A hand-cranked worm drives a rotary table. The worm runs in this sleeve. Turning the sleeve in the body moves the worm towards the wheel to take up play, or away to free the table.

Lengths run along the worm from the wheel's middle.

- Body: 20 mm bore, open to a face at 52 mm. In mesh, its axis is 1.06 mm further from the wheel than the worm's, and 1.06 mm lower. A slit clamps it on the sleeve.
- Worm: 11.98 mm journal. Its 16 mm shoulder bears at 16 mm, and a 19 mm thrust ring at 63 mm. Thrust is 222 N either way.
- Travel: at least 0.3 mm closer; more than 2 mm back, where the teeth part.
- Stop: a screw from below at 21 mm, with a 3.5 mm dog reaching to 8.5 mm from the bore's axis. It must keep the sleeve in and end its swing.
- Index ring: 20 mm bore, 58 to 63 mm, true to the worm.
- Turned by oily fingers. 1,500 a year.

The two axes lie 1.06 mm apart each way, so the worm's bore is 1.5 mm off the sleeve's centre. Turned 25 degrees one way, it brings the worm 0.35 mm closer. Turned 135 degrees the other way, it draws it back 2.56 mm, and the teeth part.

The sleeve is turned from free-cutting bar, with the eccentric bore made in a second set-up. The 12 mm bore is the worm's bearing. Its inner end takes the thrust on about 62 mm², or 3.6 MPa, and a 2 mm slot carries oil across it.

A 39 mm flange, 6 mm thick, seats on the body and is knurled for the fingers. The 19.96 mm nose beyond it is true to the bore, so the index ring stays in line with the crank.

The stop's groove is 4 mm wide and 2 mm deep, and lies on the thick side of the wall. There it leaves at least 2.1 mm. On the thin side, which is 2.5 mm, it would leave 0.5 mm.

The model, in CadQuery:

```python
"""Eccentric sleeve.

Z runs along the worm from the wheel's middle, and the worm's axis is at X = Y = 0.
In mesh, the wheel lies 45 degrees from +X towards -Y, and down, where the stop is, 45 degrees from +X towards +Y.
"""

from math import cos, pi, radians, sin
import cadquery as cq

PLAY = 0.04
CLOSE = 0.02
EDGE = 0.5
KNURL, KNURL_PITCH = 0.3, 1.2  # DIN 82 knurls
WORM_FACE = 52
SLEEVE_D = 20
SLEEVE_FROM = 16
JOURNAL_D = 12
NOSE_D = 20
ECCENTRIC, MESH_ANGLE, TAKE_UP = 1.5, 45, 25  # the sleeve turns one way to take up backlash, the other to swing the worm clear
SWING_OUT = 180 - MESH_ANGLE
STOP_AT = 21
STOP_W = 4
STOP_DEPTH = 2
STOP_CUTTER = 10
STOP_PATH, STOP_FROM, STOP_TO = (SLEEVE_D + STOP_CUTTER) / 2 - STOP_DEPTH, 90 - MESH_ANGLE - TAKE_UP, 90 - MESH_ANGLE + SWING_OUT - 2
OIL_SLOT = 2
RING_D = 39
RING_TO = 58
SLEEVE_TO = 63


def polar(r, angle):
    return r * cos(radians(angle)), r * sin(radians(angle))


def straight_knurl(d, z0, z1):
    """Evenly spaced 90 degree V grooves along a rim."""
    groove = (
        cq.Workplane("XY")
        .polyline([(-KNURL, 0), (KNURL, -2 * KNURL), (KNURL, 2 * KNURL)])
        .close()
        .extrude(z1 - z0)
        .val()
    )
    return (
        cq.Workplane("XY", origin=(0, 0, z0))
        .polarArray(d / 2, 0, 360, round(pi * d / KNURL_PITCH))
        .eachpoint(lambda loc: groove.moved(loc), True)
    )


sleeve = (
    cq.Workplane("XY", origin=(0, ECCENTRIC, SLEEVE_FROM))
    .circle((SLEEVE_D - CLOSE) / 2)
    .extrude(WORM_FACE - SLEEVE_FROM)
    .faces("<Z")
    .edges()
    .chamfer(EDGE)
)
ring = (
    cq.Workplane("XY", origin=(0, 0, WORM_FACE))
    .circle(RING_D / 2)
    .extrude(RING_TO - WORM_FACE)
    .faces(">Z")
    .edges()
    .chamfer(EDGE)
    .cut(straight_knurl(RING_D, WORM_FACE, RING_TO))
)
nose = (
    cq.Workplane("XY", origin=(0, 0, RING_TO))
    .circle((NOSE_D - PLAY) / 2)
    .extrude(SLEEVE_TO - RING_TO)
    .faces(">Z")
    .edges()
    .chamfer(EDGE)
)

stop_inner, stop_outer = STOP_PATH - STOP_CUTTER / 2, STOP_PATH + STOP_CUTTER / 2
stop_mid = (STOP_FROM + STOP_TO) / 2
stop_slot = (
    cq.Workplane("XY", origin=(0, ECCENTRIC, STOP_AT))
    .moveTo(*polar(stop_outer, STOP_FROM))
    .threePointArc(polar(stop_outer, stop_mid), polar(stop_outer, STOP_TO))
    .tangentArcPoint(polar(stop_inner, STOP_TO), relative=False)
    .threePointArc(polar(stop_inner, stop_mid), polar(stop_inner, STOP_FROM))
    .tangentArcPoint(polar(stop_outer, STOP_FROM), relative=False)
    .close()
    .extrude(STOP_W / 2, both=True)
)
oil_slot = cq.Workplane("XY", origin=(0, 0, SLEEVE_FROM)).box(RING_D, OIL_SLOT, 2 * EDGE)

result = (
    sleeve.union(ring)
    .union(nose)
    .cut(stop_slot)
    .faces("<Z")
    .workplane(origin=(0, 0, SLEEVE_FROM))
    .cskHole(JOURNAL_D, JOURNAL_D + 2 * EDGE, 90)
    .cut(oil_slot)
)
```
